- 5,400 of these are needed a year, 18 for each granite measuring table.
- Job: gives the stone a durable thread, so that users can clamp parts and fixtures anywhere on the table.
- Mates with: M8 clamp screws, tightened to 20 N m again and again.
- Seat: a blind hole in lapped black granite 200 thick, 16.1 across to 20.5 below the face, then 10 across to 30 below it. The stone works can bore up to 20 across and 35 deep.
- Datum: the table's face. Nothing may stand above it, since parts slide over the holes.
- Load: a screw at 20 N m pulls straight up with about 12.5 kN when it clamps a fixture to the face.
- Environment: fingers, cleaning fluid and traces of coolant. Rust would stain the stone.

Granite can't hold a thread that is used daily, so a metal bush is bonded into it. The pull decides its size. At 16 across and 20 long, the glue has π × 16 × 20 = 1,005 mm² in shear, which puts 12.5 kN at about 12 MPa. A pull test has to confirm that glue and stone hold it.

Two grooves, 2 wide and 14 across at the bottom, fill with glue and key the bush against being drawn out. They still leave 3 of metal outside the M8 thread.

The thread runs right through, 20 long, so a long screw can pass into the hole below instead of jacking the bush out. Both ends are chamfered on the outside. The thread's upper mouth has a 90° countersink, 9 across, since daily use would burr the first turn of a sharp one. It meets the thread's 6.65 core 1.2 down, which leaves 18.8 of full thread.

Stainless 303 doesn't rust under coolant and cuts freely. The piece is round throughout, so it is turned, grooved, countersunk and tapped from bar, then tumbled.

The part in FreeCAD (millimetres):

```python
"""Table insert. z = 0 is its lower end, 20.5 below the table's face; its upper end lies 0.5 below that face."""

import FreeCAD as App
import Part
from FreeCAD import Vector

INSERT_D = 16
INSERT_L = 20

INSERT_GROOVES, INSERT_GROOVE_W, INSERT_GROOVE_D = (5, 13), 2, 14  # keys for the glue
INSERT_MOUTH_D = 9  # 90° countersink, which guards the thread's first turn

bush = Part.makeCylinder(INSERT_D / 2, INSERT_L)
bush = bush.makeChamfer(0.5, [e for e in bush.Edges if e.CenterOfMass.z < 0.01])
bush = bush.makeChamfer(0.3, [e for e in bush.Edges if e.CenterOfMass.z > INSERT_L - 0.01])

for z in INSERT_GROOVES:
    ring = Part.makeCylinder(INSERT_D, INSERT_GROOVE_W, Vector(0, 0, z))
    core = Part.makeCylinder(INSERT_GROOVE_D / 2, INSERT_GROOVE_W, Vector(0, 0, z))
    bush = bush.cut(ring.cut(core))

bush = bush.cut(Part.makeCylinder(8 / 2, INSERT_L))  # M8 for the clamps
bush = bush.cut(Part.makeCone(0, INSERT_MOUTH_D / 2, INSERT_MOUTH_D / 2, Vector(0, 0, INSERT_L - INSERT_MOUTH_D / 2)))

result = bush.removeSplitter()
Part.show(result)
```
